Each wing servo of the drone sits behind a round hatch, 50 mm across, in the lower skin. Design the lid. It keeps dirt out, carries only the wind's suction, and comes off when a servo is changed.

Take the hatch's centre as datum, x outboard and y forward. Inside the skin is a frame whose flat face lies 1.2 mm in from the outer surface. It has pilot holes for 2.2 mm thread-forming screws at y ±19.5. The servo's arm comes out through the lid. The arm is 2 mm thick and 6 wide and moves in the plane x 16. Its pivot is at y -7, 5 mm above the frame's face, and it swings from 20 degrees back to 45 degrees forward of straight down. A rod end wider than the arm is pinned on afterwards.

There are two per wing, and on the left wing everything is mirrored. That makes 160 lids a year; one pattern for all would be best.

A flat disc does this job, and a flat disc turned over is its own mirror image, so one pattern serves both wings. I laser-cut it from 1 mm ASA sheet. On the frame's face it lies about 0.2 mm below the skin's surface, out of the wind.

The disc is 49 mm across, which leaves 0.5 mm all round in the hatch. Two 2.5 mm holes pass the screws.

The arm's slot is the only thing to work out. The lid's outer face is 6 mm below the pivot. At 45 degrees the arm's front edge crosses it 6 + 4.2 = 10.2 mm ahead of the pivot; at 20 degrees back its rear edge is 5.4 mm behind. The slot runs from 15 ahead to 8 behind, so the arm stays clear at both ends. It is 3 mm wide for the 2 mm arm: wide enough not to rub, and narrow enough to keep most dirt out.

CAD program (build123d, mm):

```python
"""Servo cover."""

from build123d import *

SERVO = (10, 30, 26)  # thickness, length, height along the output
ARM_Z = 3
ARM_T = 2
HATCH_D, SERVO_SCREW_Y = 50, 19.5
CUT = Mode.SUBTRACT

with BuildPart() as cover:
    with BuildSketch():
        Circle(HATCH_D / 2 - 0.5)
        with Locations((SERVO[2] / 2 + ARM_Z, -3.5)):
            RectangleRounded(ARM_T + 1, 23, 1, mode=CUT)
        with GridLocations(0, 2 * SERVO_SCREW_Y, 1, 2):
            Circle(1.25, mode=CUT)
    extrude(amount=0.5, both=True)

result = cover.part
```
